In a tube cutter, this part carries the cutting wheel along the barrel. Measure from the wheel's axis, forward positive.

- Guide: 15.06 x 14.06 mm, corners 1.5 mm. Close fit, no turning; the stroke is 33.25 mm.
- Wheel: 30 mm across with a thin edge, hub 13 mm across and 7.2 mm wide, collars 11.5 mm across and 10.85 mm wide overall. It needs 0.1 to 0.6 mm of side play.
- Wheel pin: 4.99 mm, across the 14 mm direction, with a 0.5 mm radius under its head.
- Feed nut: 8 mm long, front face at -52.4 mm, 13.8 mm wide in the 14 mm direction. Across the other it reaches 7.4 mm to one side of the axis and 5.8 mm to the other. An M8 screw runs through it.
- The tail stops on a flange at -63.5 mm.
- Nothing beyond +10 mm except the wheel.
- Closing thrust 1,250 N; greased, dusty; 50,000 a year.

A tube folded from 1.5 mm DC01 strip gives guide faces, fork and nut seat in one progressive-die part. Case-hardening makes it wear well. Grinding to 15 x 14 mm then leaves 0.03 mm a side in the guide.

The cheeks stay as folded, 11.2 mm apart, so the wheel has 0.35 mm of play. Fork slots 8.8 mm wide clear its hub. On the seam side the slot is shorter, and the wheel's thin edge runs on into the 1.8 mm seam.

An 8.1 mm gap takes the nut and leaves only the closed wall standing. Closing thrust goes straight into the gap's front face, not through that wall.

The pin holes are 5.03 mm. One is countersunk for the radius under the pin's head, which leaves 0.9 mm of the 1.4 mm cheek bearing fully: 625 / (4.99 x 0.9) = 140 MPa, another reason for the hard case.

The part in CadQuery (millimetres):

```python
"""Slide. A tube folded from strip, with its seam on the -Y side, and ground on its four faces."""

import cadquery as cq

PIN_HOLE = 5.03
PIN_ROOT_R = 0.5
SLIDE_W, SLIDE_H, SKIM = 15, 14, 0.1  # as ground, and what the grinding takes off each face
SHEET, BEND_R, SEAM = 1.5, 0.75, 1.8
SLIDE_NOSE, SLIDE_BACK, FORK_H, FORK_NEAR, FORK_FAR, FORK_R = 6.5, 63.5, 8.8, 12.5, 15, 0.8
NUT_L = 8
NUT_BEHIND = 3
NUT_PLAY = 0.1
FOLDED_W, FOLDED_H = SLIDE_W + 2 * SKIM, SLIDE_H + 2 * SKIM
NUT_GAP = NUT_L + NUT_PLAY
NUT_FRONT = NUT_BEHIND + NUT_GAP - SLIDE_BACK
SLIDE_L = SLIDE_BACK + SLIDE_NOSE

back = cq.Workplane("YZ", origin=(-SLIDE_BACK, 0, 0))
bore = (
    back.rect(FOLDED_W - 2 * SHEET, FOLDED_H - 2 * SHEET)
    .extrude(SLIDE_L)
    .edges("|X")
    .fillet(BEND_R)
)
seam = back.center(-SLIDE_W / 2, 0).rect(SLIDE_W, SEAM).extrude(SLIDE_L)
ground = back.rect(SLIDE_W, SLIDE_H).extrude(SLIDE_L)
slide = (
    back.rect(FOLDED_W, FOLDED_H)
    .extrude(SLIDE_L)
    .edges("|X")
    .fillet(BEND_R + SHEET)
    .cut(bore)
    .cut(seam)
    .intersect(ground)
)

# Fork for the wheel
for depth, side in ((FORK_NEAR, 1), (FORK_FAR, -1)):
    fork = (
        cq.Workplane("XZ")
        .center(SLIDE_NOSE, 0)
        .rect(2 * (SLIDE_NOSE + depth), FORK_H)
        .extrude(side * SLIDE_W)
        .edges("|Y")
        .fillet(FORK_R)
    )
    slide = slide.cut(fork)

# Gap for the feed nut, through all but the closed wall
front = cq.Workplane("YZ", origin=(NUT_FRONT, 0, 0))
wall = (
    front.center(SLIDE_W / 2, 0)
    .rect(SLIDE_W, FOLDED_H - 2 * (BEND_R + SHEET))
    .extrude(-NUT_GAP)
)
gap = front.rect(2 * SLIDE_W, 2 * SLIDE_H).extrude(-NUT_GAP).cut(wall)
slide = slide.cut(gap)

result = (
    slide.copyWorkplane(cq.Workplane("YX", origin=(0, 0, -SLIDE_H / 2)))
    .pushPoints([(0, 0)])
    .cskHole(PIN_HOLE, PIN_HOLE + 2 * PIN_ROOT_R, 90)
)
```
